A falling ladder section is braked by air trapped beneath a plug in its lower end. This part seals the plug to the tube in which it runs.

- Tube bore: 65.6 mm, anodised aluminium, with drilled and deburred holes that the part passes on the way.
- Plug: 65.0 mm across, with a groove 2.3 mm high and 61.4 mm across at its floor.
- A key 2 mm wide crosses the groove at one place and must stop the part turning.
- It goes on over the plug's head by hand, without tools.
- It slides dry, and must not jam between winter cold and a 30 °C rise, or when damp.
- Some leakage is welcome, since the section has to come down.

Make 100,000 a year.

A split ring follows the bore, and the air below presses it outward. HDPE is soft on anodising, slides dry and takes up almost no water, so damp doesn't change its size.

The outside equals the bore, 65.6 mm. The ring is 2 mm high, which leaves 0.3 mm in the groove, and 1.5 mm thick, which leaves 0.6 mm behind it. It can float while the plug shifts sideways. To pass over the plug's head it opens by about 7.5 mm, which a section this thin does easily.

The gap is 4 mm round the 2 mm key. A 30 °C rise lengthens the 202 mm band by about 1 mm, so the ends don't close on the key. It is a flat injection moulding with no undercut.

The model, in CadQuery:

```python
"""Piston ring 3. The air presses it on the bore round it. Past the holes on its way, for the last 100 mm of the fall, it traps a cushion that bleeds through the plugs."""

import cadquery as cq

BASE_D = 68
TUBE_STEP = 2.1  # in radius
TUBE_WALL = 1.2
PISTON_H = 2
PISTON_T = 1.5
PISTON_GAP = 4
FROM_LEFT = (False, True, False)


def tube_r(n):
    return BASE_D / 2 - TUBE_STEP * max(n - 2, 0)


def bore_r(n):
    return tube_r(n) - TUBE_WALL


n = 3

r = bore_r(n - 1)
ring = (
    cq.Workplane("XY")
    .circle(r)
    .circle(r - PISTON_T)
    .extrude(PISTON_H)
    .cut(cq.Workplane("XY").box(2 * r, PISTON_GAP, PISTON_H, centered=FROM_LEFT))
)

result = ring
```
